- Closes a box on the side of a robot's turntable and carries the small battery board inside, so that board and cover come off together.
- Datum: x back from the waist axis, z up from the floor.
- Box opening, corners at (-14, 304), (190, 304), (121, 393) and (-14, 393).
- Flat rim round it, out to x = -30 in front and z = 292 below, up to z = 405, sloping at the rear from (215, 292) to (127, 405).
- M4 threads in the rim: (-24, 298), (88, 298), (200, 298), (163, 349), (124, 399), (50, 399), (-24, 399), (-24, 349).
- A foam gasket lies between, needing about 0.1 MPa.
- Board: 92 × 70, centred on (68, 348), fixing holes on 84 × 62. It needs several millimetres behind it for its solder joints.
- IP54; 300 a year.

Eight screws, at most 112 mm apart, press a soft gasket, so 2 mm of DC01 sheet is stiff enough and the cover can stay flat. It follows the rim's outline with 5 mm corners. With no bends, a laser does all the cutting but four holes.

Those four carry the board. Screws through the cover would each be a leak, so I use blind self-clinching standoffs, 8 mm long, pressed in from outside. They fill their holes and hold the board clear of the steel. They grip only in a close hole, so these are drilled to 4.2 mm in a jig, at 84 × 62 mm round the board's centre.

The screw holes are 4.5 mm, which takes up the spread between casting and sheet. The blank is tumbled to take off its sharp edges before the standoffs' holes are drilled, as they clinch best in a square edge. It is powder coated with the standoffs already in and their threads plugged, because a coat in the holes would make them too tight.

The part in FreeCAD (millimetres):

```python
"""Side cover, drawn flat: y here is the brief's z, and the outer face lies on z = 0."""

import FreeCAD as App
import Part
from FreeCAD import Vector

CLEAR = {3: 3.4, 4: 4.5, 5: 5.5, 6: 6.6, 8: 9, 10: 11, 12: 13.5}
SHEET_T = 2
SIDE_COVER = ((-30, 292), (215, 292), (127, 405), (-30, 405))
SIDE_SCREWS = ((-24, 298), (88, 298), (200, 298), (163, 349), (124, 399), (50, 399), (-24, 399), (-24, 349))
BOARD_AT = (68, 348)
BOARD_HOLES = (84, 62)
STANDOFF_D = 4.2


def corners(length, width):
    return [(x * length / 2, y * width / 2) for x, y in ((-1, -1), (1, -1), (1, 1), (-1, 1))]


def plate(points, thickness, radius=0):
    wire = Part.makePolygon([Vector(x, y, 0) for x, y in points + points[:1]])
    solid = Part.Face(wire).extrude(Vector(0, 0, thickness))
    if radius:
        upright = [e for e in solid.Edges if e.BoundBox.ZLength > thickness / 2]
        solid = solid.makeFillet(radius, upright)
    return solid


def screw_holes(points, size=4):
    return [(x, y, CLEAR[size]) for x, y in points]


def shifted(points, x, y):
    return [(x + dx, y + dy) for dx, dy in points]


BOARD_SPOTS = shifted(corners(*BOARD_HOLES), *BOARD_AT)
thickness = SHEET_T
holes = screw_holes(SIDE_SCREWS) + [(x, z, STANDOFF_D) for x, z in BOARD_SPOTS]

part = plate(SIDE_COVER, thickness, 5)
part = part.cut([Part.makeCylinder(d / 2, thickness + 2, Vector(x, y, -1)) for x, y, d in holes])

result = part
Part.show(result)
```
